This is the domed pressure wall in the lid of a steam steriliser. Heights are from the top face of the lid's ring, to which the dome is joined; that face runs from 180 to 188 mm in radius.

The middle is closed by a separate flat plate, 176 mm across, whose underside lies 52.2 mm up. A housing hangs below that plate and reaches 73 mm from the axis. Two 10 mm posts hang from the dome's inside, 85 mm left and right of the axis. A socket for a probe lead, with a 16 mm spigot and 22 mm outside, stands 122 mm in front of the axis and leans 12° forward. Two hinge arms cross 54 mm up; their inner faces are 113 mm from the middle.

Inside is steam at up to 2.9 bar and 140 °C, and at times a vacuum. The steam lifts the dome with 0.29 × π × 180² = 29.5 kN. We build 300 a year, without money for press tools.

Spinning needs only a simple former, which suits 300 a year. It asks for a round knuckle and a flat centre, and both are useful here. The sheet is 5 mm 316, polished.

The rim is 180 mm in radius inside, flush with the ring's bore. Outside it is 185 mm, which leaves 3 mm of the ring's face for a weld. A 4 mm straight skirt leads into a 25 mm knuckle and a 150 mm crown.

The centre is flat out to 90 mm. A 150 mm hole clears the hanging housing by 2 mm at the nearest point. The flat ring that remains, 15 mm wide, gives the closing plate a 13 mm seat above and the posts a level face below. Beside the flat, the crown passes about 3.5 mm under the arms.

At the rim the steam's pull is only 29,500 / (2π × 180 × 5) = 5 MPa. Bending in the knuckle and the flat is higher, so the wall is not thinner.

The 16.2 mm hole for the socket is drilled square to the crown, so the spigot seats evenly.

CAD program (build123d, mm):

```python
"""Lid dish."""

from math import asin, degrees
from build123d import *

PORT_D = 16.2
HUB_BORE = 180
LID_DISH = dict(radius=HUB_BORE, flat=90, crown=150, knuckle=25, skirt=4)
DISH_T = 5
DISH_HOLE = 150
GLAND_TILT = 12
Z = Vector(0, 0, 1)
CUT = Mode.SUBTRACT


def facing(at, way, x=None):
    """A place whose z axis points that way."""
    return Location(Plane(at, x_dir=x, z_dir=way))


def bore(d, *places, along=Z, length=30):
    """Cuts holes that are centred on the places."""
    with Locations(*[facing(Vector(p), along) for p in places]):
        Cylinder(d / 2, length, mode=CUT)


def dish_line(radius, flat, crown, knuckle, skirt, grow=0):
    """A dished end's inside from its rim on z = 0 to its axis, as (radius, z)."""
    turn = degrees(asin((radius - knuckle - flat) / (crown - knuckle)))
    with BuildLine() as line:
        Line((radius + grow, 0), (radius + grow, skirt))
        corner = JernArc((radius + grow, skirt), (0, 1), knuckle + grow, 90 - turn)
        dome = JernArc(corner @ 1, corner % 1, crown + grow, turn)
        Line(dome @ 1, (0, (dome @ 1).Y))
    return line.wire()


def dish(sizes, hole, t, over=0):
    inner, outer = dish_line(**sizes, grow=over), dish_line(**sizes, grow=over + t)
    with BuildPart() as p:
        with BuildSketch(Plane.XZ):
            with BuildLine():
                add([inner, outer])
                Line(inner @ 0, outer @ 0)
                Line(inner @ 1, outer @ 1)
            make_face()
        revolve(axis=Axis.Z)
        bore(hole, (0, 0), length=400)
    return p.part


DOME = (dish_line(**LID_DISH) @ 1).Y
GLAND_WAY = Z.rotate(Axis.X, GLAND_TILT)
GLAND_SEAT = Vector(0, -LID_DISH["flat"], DOME - LID_DISH["crown"]) + GLAND_WAY * (LID_DISH["crown"] + DISH_T)

with BuildPart() as p:
    add(dish(LID_DISH, DISH_HOLE, DISH_T))
    bore(PORT_D, GLAND_SEAT, along=GLAND_WAY)

result = p.part
```
